An optical encoder sits behind our servo motor's rear shield, and this plate holds its lamp and circuit board. Positions are from the shield's rear face, rearward, and from the shaft axis.

The shield has a Ø70 recess, 2.2 mm deep, with M3 threads in its floor 30 mm to either side. That floor is little more than two bosses, 6.6 mm wide, which reach in to 26.7 mm from the axis; between them the shield is hollow for 17 mm ahead of its rear face. Four Ø5 spacers at ±23.4, ±33 mm hold the cover 4.5 mm behind the shield. The plate lies between two 1.5 mm rubber seals, each to be squeezed to 1.1 mm. Shield and cover are 80 mm across, with corners cut back through (28, 36), (28.8, 26.6), (33.4, 20.1) and (38.2, 19.4).

A Ø34 glass disc turns at 0.9 to 1.9 mm, on a hub with a Ø17 flange from -1.1 mm and a Ø13 neck ahead of it. The board's front face belongs at 3.4 mm, leaving its sensor 0.6 mm from the disc. A Ø4.7 lamp shines rearward 14.5 mm below the axis. Leads reach the board below the disc.

Expect 100 °C and oil mist; 30,000 a year.

The 0.6 mm optical gap must not depend on rubber. Two feet, 3.3 mm high, therefore bridge the front seal's 1.1 mm and the 2.2 mm recess. The M3 screws clamp board, plate and shield together through them.

The spacers leave 4.5 mm and the seals take 2 × 1.1 mm, so the plate is 2.3 mm thick. Ø5.4 holes let the spacers through. A Ø69.9 rim enters the recess by 1.5 mm and centres the plate.

The disc runs in a Ø41 well, 5.5 mm deep, which leaves 3 mm in front of the glass and 1 mm under the hub's flange. A Ø14 hole clears the hub's neck by 0.5 mm. The lamp sits in a boss under the well, in a bore 5.3 mm long that keeps it pointing along the axis. A curved window below the well passes the leads.

One moulding in PBT-GF30 makes all this without further machining, and it withstands oil and 100 °C. All features draw along the axis.

The model, in CadQuery:

```python
"""Encoder plate. Its outer edge shows between shield and cover.

z = 0 is the plate's front face, 1.1 mm behind the shield's rear face; z runs rearward, y up.
"""

from math import cos, radians, sin, sqrt, tan
import cadquery as cq

FRAME = 80
SIDE_R = 500
AXIS_H = FRAME / 2
SEAL_GAP = 1.1
SPACER = (3.2, 5, 4.5)  # sets the squeeze of both cover seals
PLATE_T = SPACER[2] - 2 * SEAL_GAP
REAR = (22, [(28, 36), (28.8, 26.6), (33.4, 20.1), (38.2, 19.4)], 15)
COVER_SCREWS = [(x, y) for x in (-23.4, 23.4) for y in (-33, 33)]
BOARD_SCREWS = [(-30, 0), (30, 0)]
CLEAR = {2: 2.4, 3: 3.4, 4: 4.5}
RECESS_D = 70
RECESS_DEPTH = 2.2
WELL_D, WELL_DEPTH, WELL_WALL, TRACK_R, WINDOW_R = 41, 5.5, 2, 14.5, 28
LED_D = 4.7
LED_BACK = 8.5
HUB_D = 13


def polar(r, angle):
    return r * cos(radians(angle)), r * sin(radians(angle))


def section(top, between, side):
    """The body's outline: four slightly crowned sides, joined by four like corners."""
    crown = lambda t: AXIS_H - SIDE_R + sqrt(SIDE_R**2 - t**2)
    outline = cq.Workplane("XY").moveTo(crown(side), -side)
    for s in (1, -1):
        outline = outline.threePointArc((s * AXIS_H, 0), (s * crown(side), s * side))
        for x, y in [*reversed(between), (top, crown(top))]:
            outline = outline.lineTo(s * x, s * y)
        outline = outline.threePointArc((0, s * AXIS_H), (-s * top, s * crown(top)))
        for x, y in [*between, (crown(side), side)]:
            outline = outline.lineTo(-s * x, s * y)
    face = cq.Face.makeFromWires(outline.close().val())
    corners = [v for v in face.Vertices() if abs(v.X) > top + 1 and abs(v.Y) > side + 1]
    return face.fillet2D(1.5, corners).outerWire()


def sector(inner, outer, span, height, corner):
    """Part of a ring, centred on +x."""
    return (
        cq.Workplane("XY")
        .moveTo(*polar(inner, -span / 2))
        .lineTo(*polar(outer, -span / 2))
        .threePointArc((outer, 0), polar(outer, span / 2))
        .lineTo(*polar(inner, span / 2))
        .threePointArc((inner, 0), polar(inner, -span / 2))
        .close()
        .extrude(height)
        .edges("|Z")
        .fillet(corner)
    )


def drafted(d, start, end, draft):
    """A round boss or core, d across at start, that narrows toward end."""
    r = d / 2 - abs(end - start) * tan(radians(draft))
    return (
        cq.Workplane("XZ")
        .polyline([(0, start), (d / 2, start), (r, end), (0, end)])
        .close()
        .revolve(360, (0, 0, 0), (0, 1, 0))
    )


def joint_face():
    """The shield's rear face, which the seals and the encoder plate share."""
    return (
        cq.Workplane("XY")
        .add(section(*REAR))
        .toPending()
        .offset2D(-0.1, "intersection")
        .pushPoints(COVER_SCREWS)
        .circle(SPACER[1] / 2 + 0.2)
    )


floor = PLATE_T - WELL_DEPTH
top_plane = cq.Workplane("XY", origin=(0, 0, PLATE_T))

plate = (
    joint_face()
    .extrude(PLATE_T)
    .union(drafted(RECESS_D - 0.1, 0, -2.6, 1))
    .cut(drafted(RECESS_D - 3.6, -2.6, 0, 1))
    .union(drafted(WELL_D + 2 * WELL_WALL, 0, floor - WELL_WALL, 2))
    .union(drafted(8.4, floor, -LED_BACK, 1).translate((0, -TRACK_R, 0)))
    .cut(drafted(LED_D + 0.15, -LED_BACK, floor, 0.5).translate((0, -TRACK_R, 0)))
    .cut(drafted(WELL_D, PLATE_T, floor, 2))
    .copyWorkplane(top_plane)
    .hole(HUB_D + 1)
)
for x, y in BOARD_SCREWS:
    plate = plate.union(drafted(7.6, 0, -SEAL_GAP - RECESS_DEPTH, 1).translate((x, y, 0)))
plate = plate.copyWorkplane(top_plane).pushPoints(BOARD_SCREWS).hole(CLEAR[3])

window = sector(WINDOW_R - 4, WINDOW_R + 4, 76, PLATE_T, 2.5)
plate = plate.cut(window.rotate((0, 0, 0), (0, 0, 1), -90))

result = plate
```
